Peristaltic pump rotor: six rollers squeeze two silicone tubes against a fixed track. We need 360 rollers a year for 60 pumps.

Lengths count from the roller's middle. Two discs have their inner faces at ±22.5 mm. Each holds a small ball bearing, 5 × 11 × 5 mm, that starts level with that face; its inner ring is 6.9 mm across. Roller axes lie on a 25 mm radius, 60° apart, round a hub of 31 mm diameter. The tubes, 6.4 mm in diameter, run at ±13 mm and spread to about 10 mm when flattened. The track will be cut to suit the roller.

The rotor turns at up to 350 rpm. The squeeze is still to be measured; allow 100 N across one roller. A split tube may wet the rollers, and the tubes should last, so they must not be cut or chafed.

Tube life asks for a large, smooth roller, and the hub sets the limit: 25 − 15.5 leaves 9.5 mm of radius. I take 16 mm in diameter, 1.5 mm clear of the hub. Neighbouring rollers stand 9 mm apart, where the tube can open again.

The barrel is 44 mm long, 0.5 mm short of each disc, and its edges are chamfered. The flattened tubes end at about 18 mm from the middle, well inside it.

At each end a 6.6 mm shoulder, 0.5 mm long, touches only the bearing's inner ring, so the barrel cannot rub on the outer ring or the disc. The journals are 5 mm in diameter and 5 mm long, with a chamfer for pressing on the bearings. With 50 N at each, the bending stress at the shoulder is 50 × 2.5 / 12.3 = 10 MPa.

Stainless 303 resists the liquid and turns freely from bar. The second journal is turned in a collet, which keeps both ends in line. The rollers are passivated.

The part in build123d (millimetres):

```python
"""Roller."""

from build123d import *

B685 = (5, 11, 5)
ROLLER_D = 16
ROLLER_L = 44
HUB_L = 45


def outline(points, mode=Mode.ADD):
    turn = sum(a[0] * b[1] - a[1] * b[0] for a, b in zip(points, points[1:] + points[:1]))
    Polygon(*(points if turn > 0 else points[::-1]), align=None, mode=mode)


def turned(*steps):
    """The half section of a round piece, from its corners (diameter, z), in the plane XZ."""
    with BuildSketch(Plane.XZ) as section:
        outline([(d / 2, z) for d, z in steps])
    return section.sketch


ROLLER_STEPS = [(ROLLER_D, ROLLER_L / 2 - 0.5), (ROLLER_D - 1, ROLLER_L / 2), (6.6, ROLLER_L / 2), (6.6, HUB_L / 2), (B685[0], HUB_L / 2),
                (B685[0], HUB_L / 2 + B685[2] - 0.4), (B685[0] - 0.8, HUB_L / 2 + B685[2]), (0, HUB_L / 2 + B685[2])]

with BuildPart() as roller:
    revolve(turned(*ROLLER_STEPS, *[(d, -z) for d, z in reversed(ROLLER_STEPS)]))

result = roller.part
```
